A motor hangs inside a steel pedestal, and its plug is reached through a round hole in the flat side wall. We need something to close that hole and carry the motor's outside socket, which feeds it at 400 V.

From the hole's centre: the hole is 140 mm in diameter, and four M6 threads lie round it on a 160 mm circle, at 45° to the vertical. The wall is 330 mm wide. The socket has an M25 × 1.5 neck with a 32 mm flange outside and a lock nut, 30 mm across its flats, inside. Its neck reaches 22 mm behind the flange.

Fitters push and pull the plug by hand, say 100 N, and lay the part aside with the lead still on it. Wood dust should stay out. Forty a year.

Nothing here needs depth, so a flat disc is enough. It is cut by laser from 3 mm S235 sheet in one pass, holes included, then tumbled so that its edges are safe to hold, and painted, all but a masked spot 16 mm across round the earth hole on the inner face.

The disc is 180 mm across and overlaps the hole by 20 mm all round. That keeps dust out and leaves 6.7 mm of metal between the edge of the opening and the screw holes. These are 6.6 mm, four on the 160 mm circle.

The socket goes in the middle, through a 25.5 mm hole that its flange covers. There it has the most room for its nut, and a push on the plug spreads evenly over the four screws. Steel of this thickness hardly gives under 100 N, and the neck is long enough to take the nut behind it.

The paint can insulate the disc from the pedestal, so without an earth of its own a loose 400 V wire could make it live under a fitter's hand. A sixth hole, 6.6 mm wide and 40 mm above the centre, therefore takes an M6 earth stud, with a short lead inside to the socket's earth contact. The stud's ring terminal, 12 mm wide, lies on the bare spot and clears the corners of the socket's nut by nearly 17 mm. Stud and lead stay on the disc when it is laid aside, so it is earthed then too.

CAD program (CadQuery, mm):

```python
"""Hand hole cover."""

import cadquery as cq

CLEARANCE = {3: 3.4, 4: 4.5, 5: 5.5, 6: 6.6, 8: 9, 10: 11, 12: 13.5, 16: 17.5, 20: 22}  # ISO 273
PANEL = 3.04
SOCKET_HOLE = 25.5  # for M23 hybrid bulkhead sockets with an M25 x 1.5 neck
HAND_COVER_D = 180
HAND_COVER_RING = (160, 6, 4)
EARTH_STUD = (0, 40)  # M6, above the socket; its terminal lies on bare metal inside
d = HAND_COVER_D
screws = HAND_COVER_RING
spots = [(0, 0)]
hole = SOCKET_HOLE

result = (
    cq.Workplane("XY")
    .circle(d / 2)
    .polarArray(screws[0] / 2, 45, 360, screws[2])
    .circle(CLEARANCE[screws[1]] / 2)
    .pushPoints(spots)
    .circle(hole / 2)
    .pushPoints([EARTH_STUD])
    .circle(CLEARANCE[6] / 2)
    .extrude(PANEL)
)
```
